- Shell of the battery compartment on the side of a low electric carrier. Top, bottom and door are separate pieces. 30 a year.
- Datum: middle of its back, which lies on the frame.
- Frame threads for M8 screws: 300 mm to each side at 141 below and 49 above; 170 mm to each side at 144 above.
- The battery inside is 560 mm wide, 220 high and 175 deep, weighs 45 kg and is screwed through the back to the frame.
- Cables leave through a grommet for a 35 mm hole, 72 mm above the datum.
- The door, about 5 kg, starts 212 mm from the back. Its two hinge leaves screw to the right wall, 172 and 192 mm out, at 109 above and 141 below.
- Room: 685 mm wide; 201 mm below and 215 above the datum.

The battery's screws pass through to the frame, so the shell mainly encloses it and carries the door. Sheet steel of 2 mm is enough: the open door pulls on its hinges with 5 x 9.81 x 340 / 250 = 67 N.

At 30 a year I cut and fold it from one DC01 blank, with no press tool. The back, both side walls and a 25 mm lip on each wall come from four bends of 2 mm inner radius. The lips stiffen the free edges of the walls and frame the door opening. Top and bottom stay open, so the press brake can reach every bend, and separate lids are welded in.

The shell is 680 mm wide, 398 high and 209 deep, which leaves 3 mm to the door. The back has six 9 mm holes for the frame's screws. The right wall has four 6.4 mm holes for pressed-in M5 nuts, because 2 mm of sheet is too thin for a good thread.

The model, in OpenSCAD:

```openscad
// Battery box, drawn lying on its back. From the datum x runs to the right, seen from the door, y up and z out from the frame.

$fn = 96;
eps = 0.01;

BOX_L = 680;
BOX_H = 398;
BOX_D = 209;
BOX_T = 2;
BOX_LIP = 25;
DOOR_D = 20;
DOOR_GAP = 3;
DOOR_FACE = BOX_D + DOOR_GAP + DOOR_D;
HINGE_D = 12;
HINGE_UP = 125;
LEAF_SCREWS = [28, 48];
HINGE_OUT = DOOR_FACE - HINGE_D / 2;
LEAF_DOWN = 16;
BOX_SCREWS = [for (p = [[300, -141], [300, 49], [170, 144]], s = [-1, 1]) [s * p[0], p[1]]];
GROMMET_HOLE = 35;
BATTERY_ENTRY = [0, 72];

BOX_BEND = 2 * BOX_T;  // outer radius of the bends

// Holes through a sheet that lies on z = 0
module holes(d, points) {
    for (p = points)
        translate([p[0], p[1], -eps])
            cylinder(d = d, h = BOX_T + 2 * eps);
}

// Outline of the folded box, rounded with radius r about the centres of the bends
module outline(r) {
    offset(r = r)
        translate([-BOX_L / 2 + BOX_BEND, BOX_BEND])
            square([BOX_L - 2 * BOX_BEND, BOX_D - 2 * BOX_BEND]);
}

// Section of the sheet: back, sides and lips
module section() {
    opening = BOX_L - 2 * BOX_LIP;
    difference() {
        outline(BOX_BEND);
        outline(BOX_BEND - BOX_T);
        translate([-opening / 2, BOX_D - BOX_T - eps])
            square([opening, BOX_T + 2 * eps]);
    }
}

difference() {
    rotate([90, 0, 0])
        linear_extrude(height = BOX_H, center = true)
            section();

    holes(9, BOX_SCREWS);
    holes(GROMMET_HOLE, [BATTERY_ENTRY]);

    // Hinge screws in the right side
    translate([BOX_L / 2 - BOX_T, 0, 0])
        rotate([90, 0, 90])
            holes(6.4, [for (up = [-HINGE_UP, HINGE_UP], a = LEAF_SCREWS)
                [up - LEAF_DOWN, HINGE_OUT - HINGE_D / 2 - a]]);
}
```
